- Drives the forearm roll of a welding robot: it sits on a servo and turns a 90-tooth pulley through a toothed belt, 1.5 times as fast as that pulley.
- Datum: the motor's flange face. Shaft 14 mm with a 0.5 mm flat, 24 mm long.
- A 3 mm bracket lies on that face. Its four screw heads rise to 8 mm, on a 70 mm circle.
- Belt: HTD 3M, 9 mm wide; its track runs from 13 to 23 mm.
- The other pulley is 78 mm away. Its flange, 90 mm across, guides the belt on the far side from the motor.
- Torque 0.64 N·m, 1.9 N·m at peak, reversing; up to 5,400 rpm.
- Closed, dry housing.
- Quantity: 400 a year.

A ratio of 1.5 to a 90-tooth wheel means 60 teeth, 56.5 mm across the tips. At 1.9 N·m the belt pulls only 1.9 / 0.0286 = 66 N, so aluminium is strong enough and keeps the inertia on the motor low. The blank is turned from 6061, the grooves are milled and the whole is anodised.

It needs one flange only, because the other pulley holds the belt on the far side. The flange is 61 mm across and stands on the motor side. That leaves the outer end open, so the cutter can run out of the grooves there.

The 28 mm hub, 7 mm long, begins 4.5 mm from the motor's face and so clears the bracket by 1.5 mm. It brings the teeth to the belt's track at 13 mm. The flange passes the bracket's screw heads with 3.5 mm to spare. One M4 set screw in the hub bears on the shaft's flat. The pulley ends 1 mm short of the shaft's end.

The part in build123d (millimetres):

```python
"""J4 motor pulley: z = 0 is the hub's end, 4.5 mm from the motor's flange face, and z points away from the motor."""

import math
from dataclasses import dataclass, replace
from build123d import *

UP, DOWN, FRONT, BACK, LEFT, RIGHT = (Vector(v) for v in ((0, 0, 1), (0, 0, -1), (1, 0, 0), (-1, 0, 0), (0, 1, 0), (0, -1, 0)))
STOCK = 3  # machining stock on castings
LEAD_IN = 0.5  # chamfer on seats, spigots and shaft ends
DRILL_POINT = 140
SMALL_BORE = 6  # up to this, a turned piece's bore is only drilled
WIDE_WASHER = (3.2, 12, 1)
PITCH = {3: 0.5, 4: 0.7, 5: 0.8, 6: 1, 8: 1.25, 10: 1.5, 12: 1.75, 16: 2}
CLEARANCE = {3: 3.4, 4: 4.5, 5: 5.5, 6: 6.6, 8: 9, 10: 11, 12: 13.5}
CAP_HEAD = {3: (5.5, 2.5), 4: (7, 3), 5: (8.5, 4), 6: (10, 5), 8: (13, 6), 10: (16, 8), 12: (18, 10)}  # ISO 4762: across, key


def facing(way, x=0, y=0, z=0):
    """The plane through a point that looks along way."""
    return Plane(origin=(x, y, z), x_dir=LEFT if abs(way.X) > 0.9 else FRONT - way * way.X, z_dir=way)


def moved(place, point):
    return (place * Pos(point)).position


def turned_way(place, way):
    return moved(place, way) - place.position


def corners(points):
    """Each corner (x, y, radius) of a closed polygon as the start, middle and end of its arc."""
    for before, here, after in zip([points[-1], *points[:-1]], points, [*points[1:], points[0]]):
        p, r = Vector(here[:2]), here[2] if len(here) > 2 else 0
        a, b = (Vector(before[:2]) - p).normalized(), (Vector(after[:2]) - p).normalized()
        half = math.radians(a.get_angle(b)) / 2
        yield (p + a * (r / math.tan(half)), p + (a + b).normalized() * (r / math.sin(half) - r), p + b * (r / math.tan(half))) if r else (p, p, p)


def outline(points, plane=Plane.XY):
    """A sketch of a closed polygon whose corners (x, y, radius) may be round."""
    arcs, edges = list(corners(list(points))), []
    for (a, middle, b), (following, _, _) in zip(arcs, arcs[1:] + arcs[:1]):
        if (a - b).length > 1e-6:
            edges.append(Edge.make_three_point_arc(a, middle, b))
        if (b - following).length > 1e-6:
            edges.append(Edge.make_line(b, following))
    return plane * Face(Wire(edges))


def oblong(x0, x1, y0, y1, r=0):
    return [(x0, y0, r), (x1, y0, r), (x1, y1, r), (x0, y1, r)]


def spun(profile, plane=Plane.XY):
    """The solid of a profile (r, z, radius) about the plane's normal."""
    return plane * Solid.revolve(outline(profile, Plane.XZ), 360, Axis.Z)


def axis_at(way, x=0, y=0, z=0, spin=0):
    """The place of a round piece whose z points along way."""
    return facing(way, x, y, z).location * Rot(0, 0, spin)


def tilted(shape, angle):
    a = math.radians(angle)
    return [(x * math.cos(a) - y * math.sin(a), x * math.sin(a) + y * math.cos(a), *r) for x, y, *r in shape]


@dataclass(frozen=True)
class Cut:
    """A machined feature that opens toward way: drill, ream, tap, seat (round, flat floor), lead-in, face, pocket or notch.
    A back face looks the other way, and is cut through the bore that it surrounds."""
    kind: str
    name: str
    way: Vector
    spots: tuple  # the mouths' middles; for a face or pocket, the origin of its outline
    d: float = 0
    depth: float = 0
    through: bool = False
    cored: float = 0  # diameter that is open before the cut
    island: float = 0  # diameter that stays standing in a seat
    fit: bool = False  # an H7 seat with a lead-in
    reach: float = 0  # how far the work stands above the mouth, close by
    shape: tuple = ()
    pitch: float = 0
    point: float = DRILL_POINT
    bearings: tuple = ()  # the way each notch opens

    @property
    def lead(self):
        return self.pitch or PITCH[self.d]

    @property
    def tap_drill(self):
        return round(self.d - self.lead + 0.001, 1)

    @property
    def drilled(self):
        """Full-diameter depth of a blind tapped hole's drill."""
        return self.depth + 3 * self.lead

    def solids(self):
        planes = [facing(self.way, *s) for s in self.spots]
        if self.shape:
            return [Solid.extrude(outline(self.shape, p), self.way * -self.depth) for p in planes]
        if self.bearings:
            return [Solid.extrude(outline(tilted(oblong(-self.d / 2, 2.5 * self.d, -self.d / 2, self.d / 2, self.d / 2), a), p), self.way * -self.depth) for p, a in zip(planes, self.bearings)]
        if self.island:
            return [spun(oblong(self.island / 2, self.d / 2, -self.depth, 0), p) for p in planes]
        r, point = self.d / 2, math.tan(math.radians(90 - self.point / 2))
        mouth = [(r + LEAD_IN, 0), (r, -LEAD_IN)] if self.fit else [(r, 0)]
        if self.through or self.kind in ("seat", "back face"):
            floor = [(0, -self.depth)]
        elif self.kind == "drill":
            floor = [(0, -self.depth - r * point)]
        else:
            core, deep = (self.tap_drill / 2, self.drilled) if self.kind == "tap" else (r - 0.1, self.depth + 2)
            floor = [(core, -self.depth), (core, -deep), (0, -deep - core * point)]
        return [spun([(0, 0), *mouth, (r, -self.depth), *floor], p) for p in planes]

    def threads(self):
        return [{"male": False, "d": self.d, "pitch": self.lead, "from": s, "to": s - self.way * self.depth} for s in self.spots]


def spots_of(spots):
    return (Vector(spots),) if isinstance(spots, Vector) or isinstance(spots[0], (int, float)) else tuple(Vector(s) for s in spots)


def seat(name, way, spots, d, depth, **more):
    return Cut("seat", name, way, spots_of(spots), d, depth, **more)


def drill(name, way, spots, d, depth, through=True, **more):
    return Cut("drill", name, way, spots_of(spots), d, depth, through, **more)


def tap(name, way, spots, d, depth, **more):
    return Cut("tap", name, way, spots_of(spots), d, depth, **more)


def pocket(name, way, spots, shape, depth, **more):
    return Cut("pocket", name, way, spots_of(spots), depth=depth, shape=tuple(shape), **more)


def spot_face(name, way, spots, d, depth=STOCK + 1, **more):
    """Round flat faces through the spots."""
    return seat(name, way, [s + way * depth for s in spots_of(spots)], d, depth, **more)


def machine(cuts):
    """Takes the features off the part that is being built."""
    for kinds in (("face", "pocket"), ("seat", "notch", "back face"), ("drill", "ream", "tap", "lead-in")):
        if tools := [solid for cut in cuts if cut.kind in kinds for solid in cut.solids()]:
            add(tools, mode=Mode.SUBTRACT, clean=False)


@dataclass(frozen=True)
class Bolts:
    """A set of socket screws whose heads bear at seats and look along way; grip is what they clamp."""
    name: str
    d: int
    length: int
    grip: float
    way: Vector
    seats: tuple

    def within(self, place):
        """The same set in the coordinates of a piece that stands at place."""
        return self.placed(place.inverse())

    def placed(self, place):
        return replace(self, way=turned_way(place, self.way), seats=tuple(moved(place, s) for s in self.seats))

    def at(self, depth):
        return tuple(s - self.way * depth for s in self.seats)

    def clear(self, back=False, **more):
        return drill(f"{self.name} holes", -self.way if back else self.way, self.at(self.grip * back), CLEARANCE[self.d], self.grip, **more)

    def sunk(self, depth, **more):
        return spot_face(f"{self.name} counterbores", self.way, self.seats, math.ceil(CAP_HEAD[self.d][0] + 1), depth, **more)

    def notched(self, depth, bearings):
        return Cut("notch", f"{self.name} notches", self.way, self.at(-depth), 10, depth, bearings=tuple(bearings))

    def tapped(self, through=0, **more):
        depth = through or math.ceil(self.length - self.grip + 1.5 * PITCH[self.d])
        return tap(f"{self.name} threads", self.way, self.at(self.grip), self.d, depth, through=bool(through), **more)

    def holes(self, place, d=None):
        """The clearance holes (x, y, diameter) in a sheet that lies at place."""
        return [(round(s.X, 3), round(s.Y, 3), d or CLEARANCE[self.d]) for s in self.within(place).seats]


@dataclass(frozen=True)
class Servo:
    """An AC servo with brake and absolute encoder, by its catalogue sizes; z = 0 is the flange, and the shaft points to +z."""
    size: int
    watts: int
    rpm: int
    top_rpm: int
    bolt_circle: int
    bolt: int
    flange: int
    pilot: tuple
    shaft: tuple
    lengths: tuple  # stator, brake, encoder
    grams: int

    @property
    def torque(self):
        return self.watts / (self.rpm * math.pi / 30)

    @property
    def name(self):
        return f"AC servo {self.size} flange 220 V {self.watts} W {self.torque:.2f} N m, {self.top_rpm} rpm at most, IP65, with shaft seal, 24 V brake and 17-bit absolute encoder"


SMALL_SERVO = Servo(60, 200, 3000, 6000, 70, 5, 8, (50, 3), (14, 24), (50, 24, 18), 1250)  # ordered with a short shaft


@dataclass(frozen=True)
class Turned:
    """A turned blank from z = 0: steps (diameter, up to z) outside and in the bore, with chamfered corners; flare widens the bore's two mouths,
    and noses are the lengths of 20 degree lead-ins on the two ends."""
    outside: tuple
    bore: tuple = ()
    chamfer: float = LEAD_IN
    flare: tuple = (0, 0)
    noses: tuple = (0, 0)

    @property
    def length(self):
        return self.outside[-1][1]

    def line(self, inside=False):
        """The profile (radius, z) from z = 0 to the far end."""
        steps, sign, points = self.bore if inside else self.outside, -1 if inside else 1, []
        for k, (d, z1) in enumerate(steps):
            z0, r = steps[k - 1][1] if k else 0, d / 2
            for z, neighbour, along in ((z0, k - 1, 1), (z1, k + 1, -1)):
                end = not 0 <= neighbour < len(steps)
                drop = 9 if end else sign * (d - steps[neighbour][0]) / 2
                c = inside and end and self.flare[along < 0] or (min(self.chamfer, drop / 2) if drop > 0.3 and d > SMALL_BORE * inside else 0)
                nose = end and not inside and self.noses[along < 0]
                c = round(nose * math.tan(math.radians(20)), 2) or c
                points += [(r - sign * c, z), (r, z + along * (nose or c))][::along] if c else [(r, z)]
        return points

    def section(self):
        return outline(self.line() + (self.line(True)[::-1] or [(0, self.length), (0, 0)]), Plane.XZ)


def keyway(width, top, length):
    """A keyway toward +x, up to top from the axis."""
    return Solid.extrude(outline(oblong(0, top, -width / 2, width / 2)), UP * length)


def set_screw_hole(size, hub, bore, z, way=FRONT, reach=0):
    return tap("set screw hole", way, way * (hub / 2) + UP * z, size, (hub - bore) / 2 + 0.6, through=True, reach=reach)


BELT_PITCH = 3
GROOVE_D = 2
GROOVE_DEPTH = 1.25
PULLEY_FLANGE = 1.5
PULLEY_KEY, PULLEY_KEY_TOP, PULLEY_WELL = (2, 6), 4.8, 1.5  # DIN 6885 key of an 8 shaft, its top from the axis, and the well of the washer
PULLEY_KEYWAY = (PULLEY_KEY[0], PULLEY_KEY_TOP + 0.2)


@dataclass(frozen=True)
class Pulley:
    """Hub, flange and teeth in a row from z = 0; spigot: a step for a flange ring.
    It has set screws of size screw, or else a key and a screw in the shaft's end."""
    count: int
    bore: float
    hub: tuple
    width: float
    screw: int = 0
    spigot: float = 0
    ways: tuple = (FRONT,)

    @property
    def outside(self):
        return round(self.count * BELT_PITCH / math.pi - 0.76, 2)

    @property
    def flange(self):
        return max(math.ceil(self.outside + 4), self.hub[0] + 2)

    @property
    def teeth(self):
        return self.hub[1] + PULLEY_FLANGE, self.hub[1] + PULLEY_FLANGE + self.width

    @property
    def blank(self):
        steps = [self.hub, (self.flange, self.teeth[0]), (self.outside, self.teeth[1])] + [(self.spigot, self.teeth[1] + PULLEY_FLANGE)] * bool(self.spigot)
        end = steps[-1][1]
        return Turned(tuple(steps), ((self.bore, end),) if self.screw else ((self.bore, end - PULLEY_WELL), (WIDE_WASHER[1] + 0.5, end)), 0.3)

    @property
    def screw_z(self):
        return self.hub[1] / 2

    @property
    def cuts(self):
        return [set_screw_hole(self.screw, self.hub[0], self.bore, self.screw_z, way, (self.flange - self.hub[0]) / 2) for way in self.ways if self.screw]

    @property
    def shaft_end(self):
        """Where a keyed pulley's shaft ends, short of the washer."""
        return self.teeth[1] - PULLEY_WELL - 0.5

    @property
    def end_screw(self):
        return Bolts("pulley", 3, 8, WIDE_WASHER[2] + 0.5, UP, (UP * (self.shaft_end + 0.5 + WIDE_WASHER[2]),))

    @property
    def key(self):
        return axis_at(FRONT, PULLEY_KEY_TOP - PULLEY_KEY[0], 0, self.shaft_end - 0.5 - PULLEY_KEY[1] / 2)

    def shaft_cuts(self, z):
        """Keyway and thread of the shaft, on which the pulley begins at z."""
        width, length = PULLEY_KEY
        return [pocket("keyway", FRONT, self.key.position + Vector(width, 0, z), oblong(-width / 2, width / 2, -length / 2, length / 2, width / 2), width), self.end_screw.placed(Pos(0, 0, z)).tapped()]

    def screws(self, place, length, flat=0.5):
        return [place * axis_at(way, *(way * (self.bore / 2 - flat + length) + UP * self.screw_z)) for way in self.ways]


J4_MOTOR_PULLEY = Pulley(60, SMALL_SERVO.shaft[0], (28, 7), 10, 4)
pulley = J4_MOTOR_PULLEY

with BuildPart() as wheel:
    revolve(pulley.blank.section(), Axis.Z)
    with BuildSketch(Plane.XY.offset(pulley.teeth[0])):
        with PolarLocations(pulley.outside / 2 - GROOVE_DEPTH + 2, pulley.count):
            SlotOverall(4, GROOVE_D)
    extrude(amount=pulley.width, mode=Mode.SUBTRACT)
    machine(pulley.cuts)
    if not pulley.screw:
        add(keyway(*PULLEY_KEYWAY, pulley.teeth[1]), mode=Mode.SUBTRACT)

result = wheel.part
```
